At the foot of a hen house's rear gable, two legs 16 mm thick stand 548 mm apart and need tying together. Each leg has a groove 8 mm wide and 8 mm deep all along its facing edge. The tie also carries the lower edge of a wall of seven boards, 7.8 mm thick and about 10 N in all, which stand between the same grooves. It sits 48 mm above wet ground, outdoors all year; 3,000 are needed a year.

With 10 N of boards on a 548 mm span, strength doesn't set the section. Joints and weather do. I use 28 x 16 mm spruce moulding, flush with the legs, with one 8 x 8 mm groove in its upper edge for the lowest board. The lower edge stays plain, as nothing enters it.

Each end has a stub tenon 7.8 mm thick and 7.5 mm long, so the rail is 563 mm overall. The tenon uses the groove that the leg already has for its boards, and no mortise is needed. It stops 0.5 mm short of the groove's bottom, so the shoulders, 4.1 mm wide on each face, pull up tight and set the legs 548 mm apart.

The rail is sawn from the moulding, tenoned on the router and stained. It has no holes.

The model, in CadQuery:

```python
"""Gable rail."""

import cadquery as cq

FRAME = 28
THICK = 16
LEG = 40  # width of legs and rafters
GROOVE, TENON = 8, 7.5  # grooves are as deep as they are wide
FIT = 0.2
BOARD = GROOVE - FIT
WIDTH = 660
GABLE = WIDTH - 2 * THICK
GABLE_SPAN = GABLE - 2 * LEG

span = GABLE_SPAN
length = span + 2 * TENON

tenons = cq.Workplane("XY").box(length, FRAME, BOARD, centered=(True, False, True))
groove = (
    cq.Workplane("XY", origin=(0, FRAME - GROOVE, 0))
    .box(length, GROOVE, GROOVE, centered=(True, False, True))
)

rail = (
    cq.Workplane("XY")
    .box(span, FRAME, THICK, centered=(True, False, True))
    .union(tenons)
    .cut(groove)
)

result = rail
```
